This piece joins a bought swivel caster to the end of a swinging steel beam at the rear of a transport robot. There are two per robot, 300 a year.

Take the swivel axis as the datum.
- Caster: top plate 135 x 110 mm, 6 mm thick, with four M10 x 16 screws on 105 x 80 mm, put in from below. The 105 mm runs across the robot.
- Beam: two upright arms, 8 mm thick, lie on top of the piece, 50 to 58 mm ahead of and behind the axis. They lie on it from 72 mm inboard, where they step down past its edge to the beam, to 45 mm outboard, and are welded on.
- Load: 4 kN upward; the wheel trails the swivel by 35 mm and may point anywhere.

Casters must be replaceable from below with one tool.

Nuts above the plate would stand almost against the arms: the screws are 40 mm from the middle, and the arms begin at 50. So I tap the plate itself. A 16 mm screw through the caster's 6 mm plate leaves 10 mm, and that sets the thickness: 10 mm of mild steel, nearly seven threads.

Strength follows easily. The plate spans 108 mm between the arms' centres; 4 kN in the middle gives 108 N m, and the trailing wheel adds about 70. Over a 139.5 mm wide section that is some 77 MPa.

The plate is 128 mm from front to rear, which leaves 6 mm outside each arm for a fillet weld. It starts 72 mm inboard, level with the arms' step, and reaches 67.5 mm outboard, level with the caster's own plate. The two outer corners are rounded to 10 mm. It is laser cut, then drilled and tapped.

The model, in OpenSCAD:

```openscad
// Rear caster seat.

$fn = 96;

THICK = 10;
CASTER_X = 280;
CASTER_HOLES = [105, 80];
CASTER_PLATE = [135, 110];
REAR_SEAT_X = 208;
REAR_SEAT_W = 128;
CORNER_R = 10;
eps = 0.01;

// Four points at +-x and mid +-y: front right, rear right, rear left, front left.
function four(x, y, mid = 0) =
    [[x, mid - y], [x, mid + y], [-x, mid + y], [-x, mid - y]];

CASTER_BOLTS = four(CASTER_HOLES[0] / 2, CASTER_HOLES[1] / 2);

// Round holes through the plate.
module holes(d, points) {
    for (p = points)
        translate([p[0], p[1], -eps])
            cylinder(d = d, h = THICK + 2 * eps);
}

// A tapped plate over a caster, reaching this far inward from the swivel.
module caster_seat(inward, width) {
    front = CASTER_PLATE[0] / 2;
    difference() {
        linear_extrude(THICK)
            hull() {
                translate([-inward, -width / 2])
                    square([inward + front - CORNER_R, width]);
                for (y = [-1, 1])
                    translate([front - CORNER_R, y * (width / 2 - CORNER_R)])
                        circle(CORNER_R);
            }
        holes(10, CASTER_BOLTS);
    }
}

caster_seat(CASTER_X - REAR_SEAT_X, REAR_SEAT_W);
```
